Please design the deck over the front wheel of a three-wheel sweeper; 200 a year. Datum: rear axle, x rearward, y from the centreline, z from the road. Its underside is at z 470, on two upright plates with inner faces at y ±355. It meets a bulkhead at x -790, frame posts at y ±526 and, at its front edge, two nose posts at x -1197, y ±140.

The steering head, 100 mm across, passes up through it at x -1050, held by four M10 screws from above into its own flange, on a 126 circle at 45°. Braking puts 2.1 kN m on it there. Ribs 10 x 48 are welded beneath, inner faces at y ±128. The steering motor stands at x -918: 50 mm spigot, four M8 at ±40. Also on top: tank straps, M6 at x -1139 and -805, y ±320; pumps, M4 at x -830, y ±9 and ±123; spray nozzles, M8 at x -1170, y ±250. A 10 mm lever swings to within 4 mm of the rear edge at y -384. Nuts underneath can't be reached.

With no access for nuts, the plate has to hold the threads itself. I make it 8 mm thick, which gives the M8 motor screws one full diameter of thread.

The braking moment is the main load. The plate works as the top flange of the ribbed box: at the head's hole, the section gives about 134 MPa at the ribs' lower edge and 50 MPa in the plate. S355 leaves margin for the local load round the four head screws.

It is one flat laser-cut blank, 407 x 1,052 mm, so it reaches the side posts and the nose posts and ties them to the upright plates. The head gets a 100.4 mm hole and four 11 mm clearance holes; the motor's spigot gets 50.3 mm. All other fixings are tapped. A notch 20 mm wide and 12 mm deep in the rear edge gives the lever 16 mm of clearance straight ahead and 6 mm to the notch's corners.

The model, in FreeCAD:

```python
"""Nose deck. x and y are the machine's; z = 0 is the deck's underside, 470 above the road."""

from math import cos, radians, sin

import FreeCAD as App
import Part
from FreeCAD import Vector

NOSE_DECK_X = (-1197, -790)
NOSE_DECK_T = 8
FRAME_Y = 526  # the inner face of the upper frame
STEER_X = -1050
HEAD_PCD = 126
HEAD_D = 100
MODULE = 3
GEAR_TEETH = 70
PINION_TEETH = 18
PINION_X = STEER_X + MODULE * (GEAR_TEETH + PINION_TEETH) / 2
STEER_BOLTS = 40
LEVER_T = 10
LEVER_Y = 379
TANK = (280, 330, 400)
TANK_AT = (-972, 320)
STRAP_FOOT = 28
PAD_GAP = 8
STRAP_X = TANK[0] / 2 + PAD_GAP
PUMP_AT, NOZZLE_AT = (-830, 66), (-1170, 250)  # one of each to a tank
EAR = 12
SIDES = (-1, 1)  # left, right


def polar(r, angle, about=(0, 0)):
    return about[0] + r * cos(radians(angle)), about[1] + r * sin(radians(angle))


def centred(u, v, length, height):
    return (u - length / 2, u + length / 2), (v - height / 2, v + height / 2)


def slab(us, vs, r, depth):
    """A plate from z = 0 with its upright edges rounded."""
    box = Part.makeBox(us[1] - us[0], vs[1] - vs[0], depth, Vector(us[0], vs[0], 0))
    upright = [e for e in box.Edges if abs(e.Vertexes[0].Z - e.Vertexes[1].Z) > depth / 2]
    return box.makeFillet(r, upright)


def discs(centres, d, depth):
    return [Part.makeCylinder(d / 2, depth, Vector(u, v, 0)) for u, v in centres]


HEAD_BOLTS = [polar(HEAD_PCD / 2, 45 + 90 * k) for k in range(4)]
STEER_DRIVE_BOLTS = [(u, v) for u in (-STEER_BOLTS, STEER_BOLTS) for v in (-STEER_BOLTS, STEER_BOLTS)]
STRAP_BOLT = STRAP_X + STRAP_FOOT - 9
PUMP = (50, 100, 60)


def ears(length):
    return [(-length / 2 - EAR / 2 - 1, 0), (length / 2 + EAR / 2 + 1, 0)]


def shifted(points, by):
    return [(p[0] + by[0], p[1] + by[1]) for p in points]


t = NOSE_DECK_T
deck = slab(NOSE_DECK_X, (-FRAME_Y, FRAME_Y), 4, t)
deck = deck.cut(slab(*centred(NOSE_DECK_X[1], -LEVER_Y - LEVER_T / 2, 24, 20), 4, t))  # for the roller's lever

holes = discs([(STEER_X, 0)], HEAD_D + 0.4, t)
holes += discs(shifted(HEAD_BOLTS, (STEER_X, 0)), 11, t)
holes += discs([(PINION_X, 0)], 50.3, t)
holes += discs(shifted(STEER_DRIVE_BOLTS, (PINION_X, 0)), 8, t)
holes += discs([(TANK_AT[0] + u * STRAP_BOLT, side * TANK_AT[1]) for u in SIDES for side in SIDES], 6, t)
holes += discs([(PUMP_AT[0], side * PUMP_AT[1] + u) for u, _ in ears(PUMP[1]) for side in SIDES], 4, t)
holes += discs([(NOZZLE_AT[0], side * NOZZLE_AT[1]) for side in SIDES], 8, t)

result = deck.cut(holes)
Part.show(result)
```
